In the front cap of an air cylinder, a small bush steadies the piston rod just inside the rod seal. The rod is ground stainless steel, 19.93 mm across, and slides 50 mm at up to 500 mm/s in grease. The cap offers an aluminium seat of 24 mm bore and 6.5 mm depth, open toward the piston, whose face can land level with the seat's mouth.

Two guide shafts with at most 0.11 mm of play already carry the tooling's side load. The bush must leave that load to them and still keep the rod central enough for its seal. One is needed per cylinder, 1,500 a year.

The bush should guide loosely and never fight the shafts. Its bore is turned to 20.15 mm and closes slightly as it is pressed in, leaving about 0.18 mm of play. That is over one and a half times the shafts' 0.11 mm at most, so they take up a side load first.

Phosphor bronze runs well on a ground steel rod with grease. Bronze tube leaves little to cut away, and bore and outside are turned in one chucking, so the wall of nearly 2 mm is even all round. The outside is 24.05 mm, a 0.05 mm press fit. At 6.5 mm long, the bush ends level with its seat and never stands proud of the cap when the piston lands. Chamfers of 0.5 mm at every edge help it into the seat and the rod into the bush.

The part in FreeCAD (millimetres):

```python
"""Rod bush."""

import FreeCAD as App
import Part
from FreeCAD import Vector

EDGE = 0.5  # broken edges and the mouths of holes
ROD_BUSH_SEAT_D = 24
ROD_BUSH_D = ROD_BUSH_SEAT_D + 0.05
ROD_BUSH_BORE = 20.15  # 0.18 of play once pressed in; the guide shafts have 0.11 at most, so these take the side load
ROD_BUSH_L = 6.5


bush = Part.makeCylinder(ROD_BUSH_D / 2, ROD_BUSH_L)
bush = bush.cut(Part.makeCylinder(ROD_BUSH_BORE / 2, ROD_BUSH_L))
bush = bush.makeChamfer(EDGE, [e for e in bush.Edges if isinstance(e.Curve, Part.Circle)])

result = bush
Part.show(result)
```
